The undriven end of a work-turning fixture runs in one self-aligning roller bearing, and weld current flows in its shaft. This part sits between bearing and steel housing. Positions are measured back from the fixture's mounting face.

- Housing bore: 98 mm from 73 to 112, then 78 mm from 112 to 198. The part is glued in.
- Bearing: 90 mm outside, 23 wide, normally from 80 to 103. It must slide 3 mm each way.
- Behind the bearing a steel tube of 60 mm diameter turns with the shaft, as far back as 186. A copper flange of 70 mm diameter follows it, from 186 to 196, and turns and slides with the shaft.
- No current may reach the housing.
- With no fixture mounted, the shaft must not tip by more than about 0.7°.
- Radial load 4.0 kN, slow turning, warm and dusty.
- 60 a year.

One piece can insulate, guide and catch the shaft. Phenolic laminate does not conduct, turns cleanly and carries the load: 4,000 N over 90 × 23 mm is 1.9 MPa.

The front bore is 90.08 mm, a sliding fit for the bearing, with a wall of 3.9 mm to the housing. It runs back to 106, which is 3 mm behind the bearing's normal place, and the step there ends the travel. Forward, the bore goes on to 73, so the bearing stays covered when it slides the other way.

A plain step would reach in to 62 mm, and at the end of the travel it would rub on the bearing's seal and turning inner ring. So the step has a recess 82 mm across and 1 mm deep, and only the outer ring meets it. Behind the recess, 5 mm of laminate remain before the housing's own step at 112.

The tail narrows to a 62 mm bore and reaches 183, 3 mm short of the copper flange, so that the shaft can slide forward. It leaves 1 mm round the turning tube. Seen from the bearing's middle, 91.5 mm away, that allows 0.6° of tilt before the tube rests on plastic instead of steel.

Both outside diameters are slightly under the housing's bores, for the glue. All surfaces are round, so it is turned from thick tube in two chuckings.

The part in CadQuery (millimetres):

```python
"""Idle liner. z = 0 is the fixture's mounting face, and the part lies at -z."""

import cadquery as cq

PLAY = 0.04  # the front bore is twice this over the bearing
BOND = 0.06  # room for glue: the front's outside is this much under the housing's bore, the tail's twice as much
LEAD_IN = 0.5
IDLE_FRONT, IDLE_BACK = 73, 198  # from the fixture's mounting face
IDLE_FLOAT = 3  # the shaft and its bearing slide so far each way

IDLE_OUTSIDE, IDLE_RACE = 90, 23  # bearing 22210: outside, width
IDLE_SEAT, IDLE_END, IDLE_SPACER = IDLE_FRONT + 7, IDLE_BACK - 15, 60  # the bearing's front, the liner's end, the spacer's tube
IDLE_STEP = -IDLE_SEAT - IDLE_RACE - IDLE_FLOAT
IDLE_RECESS = (82, 1)  # across and deep; it keeps the step off the bearing's seal and inner ring

# radii
tail = (IDLE_OUTSIDE - 12 - 2 * BOND) / 2
front = (IDLE_OUTSIDE + 8 - BOND) / 2
seat = (IDLE_OUTSIDE + 2 * PLAY) / 2
recess = IDLE_RECESS[0] / 2
bore = (IDLE_SPACER + 2) / 2

# heights
shoulder = IDLE_STEP - 6
floor = IDLE_STEP - IDLE_RECESS[1]

# The half section as (r, z) corners. Every outer corner gets a lead-in.
IDLE_LINER_SECTION = [
    (bore + LEAD_IN, -IDLE_END),
    (tail - LEAD_IN, -IDLE_END),
    (tail, -IDLE_END + LEAD_IN),
    (tail, shoulder),
    (front - LEAD_IN, shoulder),
    (front, shoulder + LEAD_IN),
    (front, -IDLE_FRONT - LEAD_IN),
    (front - LEAD_IN, -IDLE_FRONT),
    (seat + LEAD_IN, -IDLE_FRONT),
    (seat, -IDLE_FRONT - LEAD_IN),
    (seat, IDLE_STEP),
    (recess + LEAD_IN, IDLE_STEP),
    (recess, IDLE_STEP - LEAD_IN),
    (recess, floor),
    (bore + LEAD_IN, floor),
    (bore, floor - LEAD_IN),
    (bore, -IDLE_END + LEAD_IN),
]

result = (
    cq.Workplane("XZ")
    .polyline(IDLE_LINER_SECTION)
    .close()
    .revolve(360, (0, 0, 0), (0, 1, 0))
)
```
